A gas spring at each side holds up the front hood of a laboratory machine. This bracket ties the spring's lower eye to the gantry; 120 are needed a year.

- Datum: the eye's outer face is x = 0, x runs outward, and z = 0 is the top of the gantry plate.
- The pivot lies at z = 37. Its shoulder screw enters from the eye's side with an M6 thread 9 mm long.
- The gantry plate begins only at x = 15. On the pivot's line it offers an M8 screw into the post below at x = 35, and a tapped M6 hole at x = 57.
- The spring pushes with up to 1,200 N. With the hood shut that is 980 N forward and 690 N down, at x = -5.
- Indoor air, wiped with disinfectant.

The pivot stands inboard of the plate's edge, so the bracket has to overhang, and the spring both bends and twists it. I make it an L, 22 mm wide and 12 mm thick throughout, milled from 6061-T6 plate and anodised. Bent sheet would give the pivot's thread only a few turns; 12 mm takes all 9 mm of it.

The worst section is the foot where it leaves the plate. The forward push acts 31 mm above the foot's middle, so the twist is 980 x 31 = 30 N m, about 40 MPa of shear in a 22 x 12 section. Bending adds some 45 MPa. Both are well inside what the alloy bears.

The inner corner has a 6.5 mm radius, which a 12 mm cutter can follow. The foot runs to x = 67, 10 mm past the M6 hole. Both screws pass clearance holes, and the second keeps the bracket from turning about the first.

The model, in CadQuery:

```python
"""Strut bracket."""

import cadquery as cq

CLEARANCE = {2.5: 2.9, 3: 3.4, 4: 4.5, 5: 5.5, 6: 6.6, 8: 9}
WIDTH = 1800
END_W = 130
OPENING = WIDTH / 2 - END_W
HOOD_X = 765
CHEEK_T = 10
STRUT_FOOT = (-352, 1634)
STRUT_X = HOOD_X - CHEEK_T
STRUT_BRACKET_T = 12
STRUT_BRACKET_W = 22
STRUT_BRACKET_SCREW = 812
DECK_FRONT = -372
SLOT = 40
FRONT_POST = (OPENING + SLOT / 2, DECK_FRONT + SLOT / 2)
BEAM_Z = 1597


def make_strut_bracket():
    high = STRUT_FOOT[1] - BEAM_Z
    t, end = STRUT_BRACKET_T, STRUT_BRACKET_SCREW + 10 - STRUT_X
    return (
        cq.Workplane("XZ")
        .polyline([(0, 0), (end, 0), (end, t), (t, t), (t, high + 9), (0, high + 9)])
        .close()
        .extrude(STRUT_BRACKET_W / 2, both=True)
        .edges(cq.selectors.NearestToPointSelector((t, 0, t)))
        .fillet(6.5)
        .edges("|Y and (<X or >X or >Z)")
        .fillet(1)
        .copyWorkplane(cq.Workplane("YZ"))
        .moveTo(0, high)
        .circle(6 / 2)
        .cutBlind(t)
        .copyWorkplane(cq.Workplane("XY"))
        .moveTo(FRONT_POST[0] - STRUT_X, 0)
        .circle(CLEARANCE[8] / 2)
        .cutBlind(t)
        .copyWorkplane(cq.Workplane("XY"))
        .moveTo(STRUT_BRACKET_SCREW - STRUT_X, 0)
        .circle(CLEARANCE[6] / 2)
        .cutBlind(t)
    )


result = make_strut_bracket()
```
